Two uprights form the front corners of a delivery robot's cargo frame. They carry the shelves and hold up the roof. Please design one piece for both corners. Datum: the deck's top face and the upright's axis.

- Height: from the deck to the roof sheet's underside, 830.5 mm.
- Rails, 20.6 mm square, are welded to the rear face at the bottom and the top.
- Two shelves, 20 kg each and held at four corners, are fastened to the rear face by one M5 screw each, at 250.8 and 515.8 mm. Their folded edges stand 11.3 mm behind the axis.
- The plastic outer wall is 11.3 mm ahead of the axis.
- Sideways, a person may lean on the body's top with 200 N, shared by four uprights.

The robot is already heavy, so every gram counts. 400 a year, indoors.

Mass points to aluminium: the same tube in steel would weigh three times as much. The post is 6063-T6 square tube, 20.6 mm with a 1.5 mm wall, about 0.25 kg, sawn to 830.5 mm. It matches the rails for welding and leaves 1 mm to the outer wall and to the shelf edges.

Its share of a sideways lean is 50 N. With both ends held by rails about 810 mm apart, that bends it by 20 N m. Over 650 mm³ this is 31 MPa, about half of what the tube still bears where welding has softened it.

A wall of 1.5 mm is too thin for an M5 thread. Each shelf screw therefore gets a 7 mm hole for a blind rivet nut, through the rear wall only. The nut's 1 mm head fills the gap to the shelf.

CAD program (CadQuery, mm):

```python
"""Front post."""

import cadquery as cq

HEIGHT = 1100
THIN_T = 1.52
FORMED_WALL = 2.8
COVER_TOP = 243
DECK_TOP = COVER_TOP - FORMED_WALL
RECESS = 25
ROOF_Z = HEIGHT - RECESS - FORMED_WALL  # the roof sheet's upper face
POST = 20.637
POST_WALL = 1.5
POST_CORNER = 2
POST_L = ROOF_Z - THIN_T - DECK_TOP
SHELF_SCREW = 14
SHELVES = (505, 770)
RIVET_NUT = {4: (6, 9, 11, 4.5, 4.7), 5: (7, 10, 13, 5.5, 5.6)}  # hole, head, length, thread's length, neck


def square_tube(size, wall, corner, length):
    bore = size - 2 * wall
    outside = cq.Workplane("XY").rect(size, size).extrude(length).edges("|Z").fillet(corner)
    inside = cq.Workplane("XY").rect(bore, bore).extrude(length).edges("|Z").fillet(corner - wall)
    return outside.cut(inside)


def post_holes():
    """Holes for rivet nuts. A post's +y face looks into the body."""
    return (
        cq.Workplane("XZ", origin=(0, POST / 2, 0))
        .pushPoints([(0, z - SHELF_SCREW - DECK_TOP) for z in SHELVES])
        .circle(RIVET_NUT[5][0] / 2)
        .extrude(2 * POST_WALL)
    )


result = square_tube(POST, POST_WALL, POST_CORNER, POST_L).cut(post_holes())
```
